An arm swings about an upright elbow. We need the fixed disc that its brake grips and that carries the end stop.

Datum: the elbow's axis and the top of the bearing block.
- The block has four M8 threads on a 132 mm circle, at 45° to its sides. A 100 mm seal in its top must stay clear.
- A 156 mm flange turns 11 above the block.
- The caliper's linings are 27.4 across at radius 145, one 0.1 below the block's top, the other 9 above. Its throat is at radius 164.
- Brake torque: up to 190 Nm.
- A stop peg, held by an M12 bolt from below, stands at radius 145, square to the arm's forward direction. Its rubber sleeve is 70 across.
- Some sites need more such pegs, in 30° steps.
- 40 a year.

The gap between the linings and the flange overhead fix most of this. An 8 mm disc leaves 1 mm to the moving lining and 3 mm under the flange. The four M8 screws are countersunk, since no head would fit in those 3 mm. At 190 Nm each takes 190 / (4 × 0.066) = 720 N sideways from the twist. The brake grips at one spot only, so its 190 / 0.145 = 1310 N also pushes the whole disc, with 330 N on each screw. The screw nearest the caliper thus takes up to 1050 N. A knock on the stop peg loads the same screws, the worst with at most 0.8 of its force. An M8 of class 8.8 bears about 14 kN in shear, so the four hold against a knock of about 17 kN.

The outside is 320, 1.3 mm beyond the linings and 4 short of the throat. The 112 bore clears the seal.

The main peg's 13 mm hole lies in the friction track, which is harmless because the caliper stops against the sleeve first. The twelve spare holes sit on a 230 circle instead. There a 70 mm sleeve clears the turning flange by 2, and the holes stay nearly 10 inside the track.

S355 sheet is laser-cut with all holes, levelled, countersunk and zinc plated. The levelling is needed because the fixed lining stands only 0.1 mm under the disc, and sheet as cut can bow by more than that across 320 mm. Each disc must be flat within 0.1 mm.

CAD program (CadQuery, mm):

```python
"""Elbow disc."""

import cadquery as cq

DISC_BORE, DISC_PCD, STOP_PCD, STOP_HOLES = 112, 132, 230, 12
DISC_D, DISC_T, TRACK = 320, 8, 145


def countersunk(screw):
    """Diameters of the hole and of the sink for a countersunk screw."""
    return round(1.1 * screw, 1), round(2.24 * screw + 0.2, 1)


PEG_AT = (0, TRACK)
pegs = [PEG_AT]
hole_d, sink_d = countersunk(8)

disc = (
    cq.Workplane("XY")
    .circle(DISC_D / 2)
    .circle(DISC_BORE / 2)
    .extrude(DISC_T)
    .faces(">Z")
    .workplane(origin=(0, 0, 0))
    .polarArray(STOP_PCD / 2, 0, 360, STOP_HOLES)
    .hole(2 * 6.5)
    .pushPoints(pegs)
    .hole(2 * 6.5)
    .polarArray(DISC_PCD / 2, 45, 360, 4)
    .cskHole(hole_d, sink_d, 90)
)

result = disc
```
